Along the outer edge of each of two mirrored steel decks on a laser cutter, something must hold the tops of the 2 mm side panels and stop oil that drips from a gear rack from running off; 240 pieces a year. From the deck's rear end, the rack lies between 280 and 3530 mm, and the panels, flush with the deck's edge, have 6.6 mm holes 10 mm above the deck at 37.5, 1007.5, 1977.5, 2052.5, 3022.5, 3992.5 and 4065 mm, the last of them in the side of the front cover, which takes over from the panels at 4030 mm. The panels' inward lips pass 23 mm above the deck, a bellows' sliding frames come within 19 mm of its edge, and the panels' weight rests on their feet.

A plain bar can be both dam and screw strip. I saw 20 x 15 mm flat in S235 to 4110 mm and weld it on along the deck's edge, flush with the panels' inner faces. It runs at least 280 mm past the rack at both ends, so drips meet it wherever they fall.

The section comes from its surroundings. At 20 mm high it stays 3 mm under the panels' lips. At 15 mm wide it leaves 4 mm to the bellows' frames, and still gives an M6 thread two and a half diameters of depth.

The seven threads are cut after the bar is welded on. Welding pulls a bar of this length about, and holes made beforehand could miss those in the panels.

They lie at half the bar's height, so the same bar turned over fits the opposite deck.

The model, in OpenSCAD:

```openscad
// Deck kerb, drawn in its place on the machine: x = 0 is the front cover, y = 0 the bed's middle, z = 0 the floor.
// The deck's rear end lies at x = -4310, its outer edge at y = 1128 and its top at z = 760.

$fn = 96;

T = 2;  // sheet of all covers, bent at an inside radius of T
HALF = 1130;  // half the width over the side panels
FRONT_X = -280;
REAR_X = [-4750, -4310];
PANEL_L = (FRONT_X - REAR_X[1]) / 2;  // two panels a side
PANEL_PITCH = 970;
PANEL_X = [REAR_X[1] + PANEL_L / 2, FRONT_X - PANEL_L / 2];
STEP_X = REAR_X[1];  // the deck's rear end
DECK_Y = [900, HALF - T];
DECK_Z = [740, 760];
KERB_X = [STEP_X, -200];
KERB_W = 15;
KERB_Z = [DECK_Z[1], 780];
eps = 0.1;

PANEL_HOLES = [for (x = PANEL_X, k = [-1:1]) x + k * PANEL_PITCH];
PANEL_SCREWS = concat(PANEL_HOLES, [-245]);

module block(xs, ys, zs) {
    translate([xs[0], ys[0], zs[0]])
        cube([xs[1] - xs[0], ys[1] - ys[0], zs[1] - zs[0]]);
}

module drill(places, d, depth) {
    for (x = places)
        translate([x, HALF, (KERB_Z[0] + KERB_Z[1]) / 2])
            rotate([90, 0, 0])
                cylinder(d = d, h = depth);
}

// carries the cladding, and keeps the rack's oil on the deck
module kerb() {
    difference() {
        block(KERB_X, [DECK_Y[1] - KERB_W, DECK_Y[1]], KERB_Z);
        drill(PANEL_SCREWS, 6, T + KERB_W + eps);
    }
}

kerb();
```
